The control panel of a bench centrifuge needs a cover that keeps out spills and 70% ethanol, lets LED digits and a lamp shine through, and passes a fingertip's push to four switches. From a point midway between the upper two switches, y up the slope, the switches lie at (±28, 0) and (±28, −12.4); their round caps are 8.8 mm across, stand 0.5 mm above the panel in 9.5 mm openings and move 0.25 mm. The cover is bonded flush in a recess 0.254 mm deep, whose edge runs 0.2 mm outside this outline: a top edge at y 9.4 out to x ±37, a notch 21 wide down to y 5 in the middle, side corners at (±45.5, −2.5) and an arc through (0, −31) below; we make 10,000 a year and have no press for cutting sheet.

Any opening would let liquid in, so this is one unbroken sheet. Clear polyester film, 0.254 mm thick, resists ethanol, lets the light through, and flexes enough for 0.25 mm of key travel.

Each key is a raised flat 9.5 mm across with 45° sides, formed 0.9 mm high. Its underside then lies about 0.15 mm above the switch's cap, so the film doesn't hold the switch down.

The outline stays 0.2 mm inside the recess all round. Its corners are rounded to 1.5 mm, so they don't lift when the panel is wiped.

Without a cutting press, the film is heated and formed over a plate that raises the keys, then trimmed on a router.

The part in OpenSCAD (millimetres):

```openscad
// Overlay.

$fn = 96;

FILM = 0.254;
EMBOSS = 0.9;
KEY_D = 9.5;
OVERLAY = [[10.5, 9.4], [37, 9.4], [45.5, -2.5], [0, -31]];
OVERLAY_NOTCH = 5;
KEYS = [for (x = [-28, 28], y = [0, -12.4]) [x, y]];

CORNER_R = 1.5;
ARC_STEPS = 128;
eps = 0.01;

module overlay_outline() {
    notch = OVERLAY[0];
    top = OVERLAY[1];
    side = OVERLAY[2];
    foot = OVERLAY[3];

    // the lower edge is an arc from side to side through the foot
    arc_y = (foot[1] * foot[1] - side[0] * side[0] - side[1] * side[1])
        / (2 * (foot[1] - side[1]));
    arc_r = arc_y - foot[1];
    start = atan2(side[1] - arc_y, side[0]);
    sweep = -180 - 2 * start;

    // round the outer corners, then the inner ones
    offset(r = -CORNER_R) offset(delta = CORNER_R)
        offset(r = CORNER_R) offset(delta = -CORNER_R)
            polygon(concat(
                [
                    [-side[0], side[1]],
                    [-top[0], top[1]],
                    [-notch[0], notch[1]],
                    [-notch[0], OVERLAY_NOTCH],
                    [notch[0], OVERLAY_NOTCH],
                    notch,
                    top,
                    side
                ],
                [for (i = [1 : ARC_STEPS - 1])
                    let (a = start + sweep * i / ARC_STEPS)
                    [arc_r * cos(a), arc_y + arc_r * sin(a)]]
            ));
}

// 45 degree cone on z = 0, carried on below it by eps
module key_cone() {
    translate([0, 0, -eps])
        cylinder(h = EMBOSS + eps, r1 = KEY_D / 2 + EMBOSS + eps, r2 = KEY_D / 2);
}

// One unbroken film, which seals the panel; digits and lamp shine through it.
module overlay() {
    difference() {
        union() {
            linear_extrude(FILM) overlay_outline();
            for (p = KEYS) translate([p[0], p[1], FILM]) key_cone();
        }
        for (p = KEYS) translate([p[0], p[1], 0]) key_cone();
    }
}

overlay();
```
